The probe slides down through a keg coupler, opens the keg's valve and carries the beer. All heights are from its tip, in mm.

Keg: 35.7 bore, with gas passing outside the probe; the valve's centre disc needs 25 clear. Housing: 21.5 bore, O-rings 21 × 2 in 24.8 grooves. Raised, they sit at 29.2 and 51.7; latched, at 42.7 and 65.2. Gas arrives between them and may pass the lower one only towards the latched end. A 45° roof, 37.6 across at 18.2, stops the upstroke. A rubber seal rides on the nose, hub 29 inside, from 1 to 2.8; after sliding up 9.9 its cushion, 36 across, must be pressed down. Two lever lugs, 14.6 apart, reach from 76.15 to 86.35 and push with 500 N. The top, at 121, has a G1/2 thread, a 10 mm check ball and its retainer, barbed to 13.9 at 7 below the top. It is assembled from below. Beer at 7 bar; 20,000 yearly.

Going in from below fixes the shank: it must be no thinner than the G1/2 thread, so it is 21.4 mm. The collar is 39.6 mm, so turning from bar would waste most of the steel. I use a forged stainless 304 blank, turned, milled and polished for the O-rings.

The nose is 30 mm outside and 26 mm inside. A groove holds the seal's hub, and a 33 mm bead below it lifts the seal while leaving 1.35 mm for gas. The collar's underside, at 16.2 mm, presses the cushion; eight 2 mm holes let gas through it.

Two flutes, 1.5 mm deep and centred at 42.7 mm, open the way under the lower ring when latched. The lugs work in cross slots 10.5 mm high. These are cut in a 20.6 mm waist, so that their edges lie inside the rings' 21 mm bore and do not cut them. There the beer bore narrows to 11 mm, which keeps a 1.5 mm wall. The ball lies on a 60° cone.

The part in CadQuery (millimetres):

```python
"""Probe."""

import math
import cadquery as cq

THREAD_D = 20.955
THREAD_CORE = 18.63
HINGE_Z = 85
TILT = 3
LUG_AT = 22
LUG_R = 6.5
LUG_TOP = 3.7
TIP_Z, PROBE_L, PROBE_R, THREAD_L, RELIEF_W, BAND_L = 3.5, 121, 10.7, 8.8, 2.8, 14.5
NOSE_R, NOSE_BORE_R, NOSE_DEPTH, BEAD_R, BEAD_H = 15, 13, 17, 16.5, 1  # enters the 35.7 mm keg valve; its bead lifts the base seal
HUB_R, HUB_H = 14.75, 1.8  # groove for the seal's hub, whose upper flank drives the seal onto the keg before the nose opens it
COLLAR_R, COLLAR_Z, COLLAR_H = 19.8, 16.2, 2  # presses the base seal over the keg's face
PORT_D, PORT_R, PORTS = 2, 17.7, 8  # gas holes in the collar
FLUTE_Z, FLUTE_DEPTH, FLUTE_D, FLUTE_ARC = 42.7, 1.5, 4, 16  # two flutes let the gas under the lower O-ring once the seal is down; the shank keeps the ring in its groove
FLAT_Y, FLAT_W = 7, LUG_R + LUG_TOP + 0.3  # drive slots
WAIST_R, WAIST_Z, WAIST_L, WAIST_RAMP = 10.3, 73.5, 14.5, 1.2  # sinks the slots' edges below the O-rings' bore, so that they pass uncut
WIDE_BORE, WIDE_DEPTH, BEER_BORE, BEER_DEPTH = 16, 70, 11, 94  # beer way
SEAT_D = 8
SEAT_ANGLE = 30
CHAMBER_D = 14
CHAMBER_Z = 102.5
MOUTH_D = 13.3
SNAP_DEPTH = 7
LUG_Z = HINGE_Z + LUG_AT * math.sin(math.radians(TILT))
FLAT_Z = LUG_Z - TIP_Z - (LUG_R - LUG_TOP) / 2
SEAT_SLOPE = math.tan(math.radians(SEAT_ANGLE))
SEAT_Z = CHAMBER_Z - (CHAMBER_D - SEAT_D) / 2 / SEAT_SLOPE
POINT = math.tan(math.radians(20))  # of a 140 degree drill


def thread_end(start, end):
    return [(THREAD_D / 2, start), (THREAD_D / 2, end - 1.2), (THREAD_D / 2 - 1.2, end)]


PROBE_NOSE = [(BEAD_R - 0.3, 0), (BEAD_R, 0.3), (BEAD_R, BEAD_H), (HUB_R, BEAD_H), (HUB_R, BEAD_H + HUB_H), (NOSE_R, BEAD_H + HUB_H + 0.6), (NOSE_R, COLLAR_Z),
              (COLLAR_R - 0.3, COLLAR_Z), (COLLAR_R, COLLAR_Z + 0.3)]
PROBE_SHANK = [(COLLAR_R, COLLAR_Z + COLLAR_H - 1), (COLLAR_R - 1, COLLAR_Z + COLLAR_H), (NOSE_R, COLLAR_Z + COLLAR_H), (PROBE_R, COLLAR_Z + COLLAR_H + NOSE_R - PROBE_R),
               (PROBE_R, WAIST_Z), (WAIST_R, WAIST_Z + WAIST_RAMP), (WAIST_R, WAIST_Z + WAIST_L - WAIST_RAMP), (PROBE_R, WAIST_Z + WAIST_L),
               (PROBE_R, PROBE_L - BAND_L - 0.4), (THREAD_D / 2 - 0.1, PROBE_L - BAND_L), (THREAD_D / 2 - 0.1, PROBE_L - THREAD_L - RELIEF_W)]
PROBE_THREAD = [(THREAD_CORE / 2 - 0.1, PROBE_L - THREAD_L - RELIEF_W), (THREAD_CORE / 2 - 0.1, PROBE_L - THREAD_L), *thread_end(PROBE_L - THREAD_L, PROBE_L)]
PROBE_CHAMBER = [(MOUTH_D / 2 + 0.3, PROBE_L), (MOUTH_D / 2, PROBE_L - 0.6), (MOUTH_D / 2, PROBE_L - SNAP_DEPTH + (CHAMBER_D - MOUTH_D) / 2), (CHAMBER_D / 2, PROBE_L - SNAP_DEPTH),
                 (CHAMBER_D / 2, CHAMBER_Z), (SEAT_D / 2, SEAT_Z)]
PROBE_MOUTH = [(NOSE_BORE_R + 0.4, 0), (NOSE_BORE_R, 0.4), (NOSE_BORE_R, NOSE_DEPTH), (WIDE_BORE / 2, NOSE_DEPTH + NOSE_BORE_R - WIDE_BORE / 2)]
FLUTE_Y = PROBE_R - FLUTE_DEPTH + FLUTE_D / 2 + FLUTE_ARC  # centre of a flute's arc

drilled = [(SEAT_D / 2, BEER_DEPTH + (BEER_BORE - SEAT_D) / 2 * POINT), (BEER_BORE / 2, BEER_DEPTH), (BEER_BORE / 2, WIDE_DEPTH + (WIDE_BORE - BEER_BORE) / 2 * POINT), (WIDE_BORE / 2, WIDE_DEPTH)]
profile = [*PROBE_NOSE, *PROBE_SHANK, *PROBE_THREAD, *PROBE_CHAMBER, *drilled, *PROBE_MOUTH[::-1]]

flats = (
    cq.Workplane("XY", origin=(0, 0, FLAT_Z))
    .rarray(1, 2 * (FLAT_Y + PROBE_R / 2), 1, 2)
    .box(3 * PROBE_R, PROBE_R, FLAT_W)
)
flute = (
    cq.Workplane("XY", origin=(0, FLUTE_Y, FLUTE_Z))
    .moveTo(0, FLUTE_ARC)
    .circle(FLUTE_D / 2)
    .revolve(360, (0, 0, 0), (1, 0, 0))
)
ports = (
    cq.Workplane("XY", origin=(0, 0, COLLAR_Z))
    .polarArray(PORT_R, 0, 360, PORTS)
    .circle(PORT_D / 2)
    .extrude(COLLAR_H)
)

probe = (
    cq.Workplane("XZ")
    .polyline(profile)
    .close()
    .revolve(360, (0, 0, 0), (0, 1, 0))
    .cut(flats)
    .cut(flute)
    .cut(flute.mirror("XZ"))
    .cut(ports)
)

result = probe
```
